- Passes torque between two shafts that may be 2.5 mm out of line, without loading their bearings sideways.
- Datum: the near face of the driven disc. The disc is steel, 108 mm in diameter and 5.6 mm thick, with two opposite slots 20.5 mm wide, open at the rim and starting 37 mm from the axis.
- A flange 70 mm in diameter stands 15 mm out from that face.
- Behind the disc lie a friction lining, 70 mm in diameter and 3 mm thick, and then a pressure plate 74 mm in diameter.
- The driving flange begins at 27 mm. It is 108 mm in diameter and 10 mm thick, with the same slots turned by 90°.
- Torque: 25 N m at work, 48 N m at most, both ways, at 7.7 rpm.
- No lubricant at all: a friction lining runs beside it.
- 300 a year.

Two pairs of slots square to each other ask for an Oldham cross: a floating disc with two dogs on each face. Without lubricant the dogs must slide dry on steel, so I choose acetal.

The body is 9 mm thick in a gap of 12, which leaves 1 mm toward the disc and 2 mm toward the driver. Toward the disc all of it is float. Toward the driver 1 mm of it is under torque: then the 1 mm radii at the short dogs' roots meet the sharp edges of the driving flange's slots. A body of 10 mm would have no float that way. The dogs are 20 mm wide and start 40 mm from the axis. That clears the 70 mm flange by 5 mm, and by 2.5 with the shafts fully out of line; it clears the 74 mm pressure plate by 3 mm, and by 0.5. On the disc's side they are 23 mm long, to reach past the flange and right through the disc; on the other side 10 mm is enough, of which at least 7 stand in the driving flange's slots.

On the thin disc each dog bears on about 10.6 × 5.6 mm: 4.4 N/mm² at work and 8.5 at breakaway, with the shafts in line. The long dogs bend to about 11 N/mm², with a 1 mm radius at their roots. They twist the body to about 4 N/mm² across its middle at breakaway. Each cross is milled from a slice of rod; 300 a year don't pay for a mould.

The model, in build123d:

```python
"""Coupling cross. Floats between driver and disc, its two pairs of dogs square to each other, so that it passes torque alone.
Acetal slides dry on the slots' flanks: no oil, grease or paste goes on any piece of the coupling.
Z = 0 is the body's face toward the disc, 16 mm from the disc's near face; Z points to the driver."""

from build123d import *

BASE = (Align.CENTER, Align.CENTER, Align.MIN)
ROOT = 1
CLUTCH_D = 108
CROSS = 9  # leaves 2 toward the driver: 1 for the radii at the short dogs' roots, and 1 of float
DOG = 20
DOG_R = 40
DOG_CORNER = 2.5
DISC_DOG, DRIVER_DOG = 23, 10  # their lengths


def opposite_pair(radius, width, angle):
    """The outline of two dogs or slots, from a radius out past the coupling's rim."""
    with BuildSketch() as pair:
        with PolarLocations(radius, 2, start_angle=angle):
            RectangleRounded(CLUTCH_D / 2, width, DOG_CORNER, align=(Align.MIN, Align.CENTER))
    return pair.sketch


with BuildPart() as part:
    Box(2 * CLUTCH_D, 2 * CLUTCH_D, CROSS, align=BASE)
    extrude(opposite_pair(DOG_R, DOG, 90), -DISC_DOG)
    extrude(opposite_pair(DOG_R, DOG, 0), CROSS + DRIVER_DOG)
    fillet([edge for face in part.faces() for root in face.inner_wires() for edge in root.edges()], ROOT)
    Cylinder(CLUTCH_D / 2, CLUTCH_D, mode=Mode.INTERSECT)

result = part.part
```
